Design the removable nose cover on top of a folding camera drone. It closes the front of the fuselage and carries the satellite receiver in its round housing. 100 a year.

Datum: the receiver's vertical axis where it meets the horizontal seam with the shell below; y aft, z up.

- The shell's skin goes on flush at that seam, about 56 mm wide at the datum and closing in front at y = -33; the blunt nose bulges to y = -34.5 at z = 5. A second, upright seam lies at y = 19, where the shell's top is at z = 20.4.
- Four 2.2 mm thread-forming screws come up from the shell at (±13, -20.5) and (±18, -0.5).
- The receiver's housing is 35 mm across and sits at z = 21. Three 2.2 mm screws enter it from below, on a 13.2 mm radius, one straight ahead.
- Its plug, a six-pole JST GH of 9 x 2.8 mm, and its cable pass down the axis. A coil of that cable, 24 mm across, fills the space up to z = 14.

Outdoors, dry weather, light handling loads.

This is a double-curved skin with bosses inside, and at 100 a year a mould isn't worth making. I print it in PA12 powder, which needs no supports in the hollow. 

The wall is 1.8 mm and follows the shell's contour to both seams. A flat round pad, 36 mm across, rises to z = 21 for the 35 mm housing. Three 2.5 mm holes let the screws through, and their heads bear where it is 2.7 mm thick in front and 2.5 mm at the rear pair; its middle is 2.4 mm. An 11 mm hole on the axis passes the cable and its plug, which is 9.4 mm across its corners; 8 mm would do for the cable, but is 1.4 mm too small for the plug. The space below stays open for the coil.

Four bosses of 6.5 mm come down to the lower seam with 1.7 mm pilots, 8 mm deep. That leaves 2.4 mm of nylon round each pilot. Flat facets cut the upper corners, and the front pair carries a shallow 7 mm dimple.

The model, in CadQuery:

```python
"""Head, drawn in the fuselage's frame: the brief's datum lies at (0, -97.5, 130), with y aft and z up as there."""

import math
import cadquery as cq

PILOT, PILOT_CLEAR = 1.7, 2.5  # for 2.2 thread-forming screws
WALL = 1.8
NECK_W, NECK_Y, NECK_TOP = 50, -83.5, 134
NECK_CORNER = 6
HEAD_SEAM_Y, HEAD_SEAM_Z, CHIN_Z = -78.5, 130, 125
# y, half width, bottom, top, fullness above and below, height of the full width
HEAD_ROWS = [(-132, 25, CHIN_Z, 146.5, (3.2, 3.8), 135), (-114, 27, CHIN_Z, 149, (3.6, 4), 135), (-105, 28.2, CHIN_Z, 150, (3.8, 4), 135),
             (-96, 28.5, CHIN_Z, 150.4, (4, 4), 135), (-87, 26.6, CHIN_Z, 150.4, (4, 4), 135), (-78, 26.4, 123, 150.4, (4, 3.4), 133),
             (-66, 28.5, 116, 149.5, (4, 2.4), 130), (-52, 31.5, 112, 148, (4, 2.4), 128), (-36, 32, 111, 145.5, (3.6, 2.6), 126), (-14, 28, 111, 140.5, (3.2, 3), 123),
             (16, 21, 112, 131, (3, 3), 122)]
GROOVE_DEEP = 0.6
DIMPLE_D = 7
HEAD_CORNER = ((22.3, -123.5, 140), 22, 34)  # a point of the facet, its lean and its toe
PUCK_Y = -97.5
PUCK_Z = 151
PUCK_D = 35
PUCK_SCREW_R = 13.2
PUCK_SEAT_T = 2.7
HEAD_SCREWS = [(side * x, y) for side in (1, -1) for x, y in ((13, -118), (18, -98))]


def sin(a):
    return math.sin(math.radians(a))


def cos(a):
    return math.cos(math.radians(a))


def section(y, half, z0, z1, n, mid):
    """The outline across Y at y: half to each side at height mid, z0 to z1 high; n is how full it is above and below."""
    edges = []
    for high, power in zip((z1 - mid, z0 - mid), n):
        turns = [k * math.pi / 400 for k in range(401)]
        rise = [abs(math.sin(t)) ** (2 / power) if 0 < k < 400 else 0 for k, t in enumerate(turns)]
        fine = [cq.Vector(-half * math.copysign(abs(math.cos(t)) ** (2 / power), math.cos(t)), y, mid + high * r) for t, r in zip(turns, rise)]
        run = [0]
        for a, b in zip(fine, fine[1:]):
            run.append(run[-1] + (b - a).Length)
        points = [fine[0]]
        for k in range(1, 12):
            s = run[-1] * k / 12
            i = sum(r <= s for r in run) - 1
            points.append(fine[i] + (fine[i + 1] - fine[i]) * ((s - run[i]) / (run[i + 1] - run[i])))
        points.append(fine[-1])
        ways = [cq.Vector(0, 0, way * high).normalized() * (run[-1] / 12) for way in (1, -1)]
        edges.append(cq.Edge.makeSpline(points, tangents=ways, parameters=list(range(13)), scale=False))
    return cq.Wire.assembleEdges(edges)


def rounded(row, depth, narrowing):
    """Rows that close an end over depth; narrowing is the share of its width that the tip loses."""
    y, half, z0, z1, n, mid = row
    out = []
    for f in (0.12, 0.2, 0.3, 0.4, 0.5, 0.6, 0.7, 0.8, 0.87, 0.93, 0.97, 0.99, 1):
        fy = 1 - narrowing * (1 - f)
        out.append((y + depth * (1 - math.sqrt(1 - f * f)), half * fy, mid + (z0 - mid) * f, mid + (z1 - mid) * f, n, mid))
    return out


def even(rows, count):
    """Rows at even steps, on curves that pass through the given ones and never overshoot them."""
    flat = [(*r[:4], *r[4], r[5]) for r in rows]
    steps = [math.hypot(b[0] - a[0], max(abs(v - u) for u, v in zip(a[1:4], b[1:4]))) for a, b in zip(flat, flat[1:])]
    rates = [[(v - u) / h for u, v in zip(a, b)] for a, b, h in zip(flat, flat[1:], steps)]
    slopes = [rates[0], *([2 * p * q / (p + q) if p * q > 0 else 0 for p, q in zip(a, b)] for a, b in zip(rates, rates[1:])), rates[-1]]
    out = []
    for i in range(count):
        s, k = i * sum(steps) / (count - 1), 0
        while k < len(steps) - 1 and s > steps[k]:
            s, k = s - steps[k], k + 1
        t, h = s / steps[k], steps[k]
        r = [(1 + 2 * t) * (1 - t) ** 2 * a + t * (1 - t) ** 2 * h * p + t * t * (3 - 2 * t) * b + t * t * (t - 1) * h * q
             for a, b, p, q in zip(flat[k], flat[k + 1], slopes[k], slopes[k + 1])]
        out.append((*r[:4], (r[4], r[5]), r[6]))
    return out


def sculpted(rows, wall, depth, narrowing, count):
    """A smooth solid along Y through rows, rounded in front, or the room inside its wall."""
    rows = [(y, half - wall, z0 + wall, z1 - wall, n, mid) for y, half, z0, z1, n, mid in rows]
    first, last = (rows[0][0] + wall, *rows[0][1:]), (rows[-1][0] - wall, *rows[-1][1:])
    rows = [*rounded(first, depth - wall, narrowing), *rows[1:-1], last]
    return cq.Workplane(obj=cq.Solid.makeLoft([section(*r) for r in even(rows, count)]))


def facet_planes(spot, lean, toe, wall=0):
    """Both upper corners' planes: through spot, leaning in by lean and toed in toward the nose."""
    planes = []
    for side in (1, -1):
        normal = cq.Vector(side * cos(lean) * cos(toe), -cos(lean) * sin(toe), sin(lean))
        origin = cq.Vector(side * spot[0], spot[1], spot[2]) - normal * wall
        planes.append(cq.Plane(origin, cq.Vector(side * sin(toe), cos(toe), 0), normal))
    return planes


def facet(body, spot, lean, toe, length, wall):
    start, end = length[0] - wall, length[1] + wall
    for plane in facet_planes(spot, lean, toe, wall):
        body = body.cut(cq.Workplane(plane).moveTo((start + end) / 2, 0).rect(end - start, 60).extrude(20))
    return body


def crest(wall):
    """The head, and the cowl that runs down from it into the back."""
    body = sculpted(HEAD_ROWS, wall, 11, 0.3, 40)
    body = facet(body, (24, -107, 142), 28, 4, (-26, 15), wall)  # cheek
    body = facet(body, (24.5, -58, 138), 25, 4, (-26, 46), wall)  # flank of the cowl
    body = facet(body, *HEAD_CORNER, (-14, 14), wall)
    puck = (
        cq.Workplane(origin=(0, PUCK_Y, PUCK_Z - 8))
        .circle((PUCK_D + 1) / 2 - wall)
        .extrude(8 - (PUCK_SEAT_T if wall else 0))
    )
    return body.union(puck)


def head_region():
    return cq.Workplane(origin=(0, HEAD_SEAM_Y, HEAD_SEAM_Z)).moveTo(0, -50).rect(100, 100).extrude(40)


# the room inside, less the screw bosses
bosses = cq.Workplane(origin=(0, 0, CHIN_Z)).pushPoints(HEAD_SCREWS).circle(6.5 / 2).extrude(PUCK_Z - CHIN_Z)
crest_room = crest(WALL).cut(bosses)

# the top of the neck's room
neck_room = (
    cq.Workplane(origin=(0, NECK_Y + WALL, HEAD_SEAM_Z - 1))
    .box(NECK_W - 2 * WALL, 16, NECK_TOP - HEAD_SEAM_Z + 1, centered=(True, False, False))
    .edges("|Z and <Y")
    .fillet(NECK_CORNER - WALL)
)

part = crest(0).intersect(head_region()).cut(crest_room).cut(neck_room)

for plane in facet_planes(*HEAD_CORNER):
    bottom = plane.origin - plane.zDir * (GROOVE_DEEP + 0.2)
    dimple = cq.Solid.makeCone(DIMPLE_D / 4, DIMPLE_D / 2, GROOVE_DEEP + 0.3, bottom, plane.zDir)
    part = part.cut(cq.Workplane(obj=dimple))

puck_top = cq.Workplane(origin=(0, PUCK_Y, PUCK_Z))
part = (
    part
    .cut(cq.Workplane(origin=(0, 0, HEAD_SEAM_Z)).pushPoints(HEAD_SCREWS).circle(PILOT / 2).extrude(8))
    .cut(puck_top.polarArray(PUCK_SCREW_R, -90, 360, 3).circle(PILOT_CLEAR / 2).extrude(-5, combine=False))
    .cut(puck_top.circle(11 / 2).extrude(-5, combine=False))  # way of the receiver's cable and its plug, 9.4 across the corners
)

result = part
```
